A 30 mm square insulating bar swings through a notch in the wall between two breaker poles, and the notch must stay covered so that arc gas can't cross. Datum: the bar's pivot axis, y along the pole, z toward the front. With the contacts closed, the bar's middle is at y -7, z 48 mm; opening turns it 22° toward negative y. The notch starts at z 19, where it runs from y -31 to 10, and widens to y -54 to 11 at z 75; a fixed tongue fills it beyond 68.5 mm from the axis. During assembly a steel foot slides past beside the wall and leaves 4.2 mm of room at the narrowest. Two are needed per breaker, 2000 a year.

The cover has to follow the bar, so I let the bar carry it: a flat 3 mm plate of glass-polyester laminate with a 30.1 mm square window, glued where it sits. The material insulates and stands arc gas, and 3 mm leaves 1.2 mm of the room as clearance.

The outline is the notch as the moving plate sees it at both ends of the 22° swing, plus a margin. So it's a fan, narrow near the axis and wider outward. Its outer edge is an arc of 75 mm radius about the axis, which laps the fixed tongue by 6.5 mm at every angle.

A router can't cut sharp inside corners, so the window's corners have 2 mm radius reliefs; without them the bar's edges wouldn't enter. Between these reliefs and the outer arc 7.5 mm of laminate remain.

CAD program (FreeCAD, mm):

```python
"""Crossbar shutter. Swings with the crossbar, and keeps the notch in a pole wall covered.

Drawn flat, as it stands with the contacts closed: x here is the brief's y, and y is the brief's z.
The origin lies on the pivot axis, at half the plate's thickness.
"""

import math

import FreeCAD as App
import Part
from FreeCAD import Vector

LAMINATE_T = 3
CARRIER_TOP = 33
CROSSBAR_SIZE = 30
CROSSBAR_Y = -7
SHUTTER_R = 75


def outline(*corners):
    """A polygon; a corner's third number is its radius."""
    points = [Vector(corner[0], corner[1], 0) for corner in corners]
    ends = []
    arcs = []
    for i, corner in enumerate(corners):
        point = points[i]
        if len(corner) > 2 and corner[2]:
            radius = corner[2]
            back = (points[i - 1] - point).normalize()
            ahead = (points[(i + 1) % len(points)] - point).normalize()
            half = back.getAngle(ahead) / 2
            start = point + back * (radius / math.tan(half))
            end = point + ahead * (radius / math.tan(half))
            middle = point + (back + ahead).normalize() * (radius / math.sin(half) - radius)
            ends.append((start, end))
            arcs.append(Part.Arc(start, middle, end).toShape())
        else:
            ends.append((point, point))
            arcs.append(None)
    edges = []
    for i, arc in enumerate(arcs):
        edges.append(Part.LineSegment(ends[i - 1][1], ends[i][0]).toShape())
        if arc:
            edges.append(arc)
    return Part.Face(Part.Wire(edges))


bottom = -LAMINATE_T / 2

part = outline((-34, 13, 3), (19, 8, 3), (50, 85), (-63, 85))
part.translate(Vector(0, 0, bottom))
part = part.extrude(Vector(0, 0, LAMINATE_T))
part = part.common(Part.makeCylinder(SHUTTER_R, LAMINATE_T, Vector(0, 0, bottom)))

center = Vector(CROSSBAR_Y, CARRIER_TOP + CROSSBAR_SIZE / 2, bottom)
hole = CROSSBAR_SIZE + 0.1
cutters = [Part.makeBox(hole, hole, LAMINATE_T, center - Vector(hole / 2, hole / 2, 0))]
offset = (CROSSBAR_SIZE - 2) / 2
for x in (-offset, offset):
    for y in (-offset, offset):
        cutters.append(Part.makeCylinder(2, LAMINATE_T, center + Vector(x, y, 0)))
part = part.cut(cutters[0].multiFuse(cutters[1:])).removeSplitter()

result = part
Part.show(result)
```
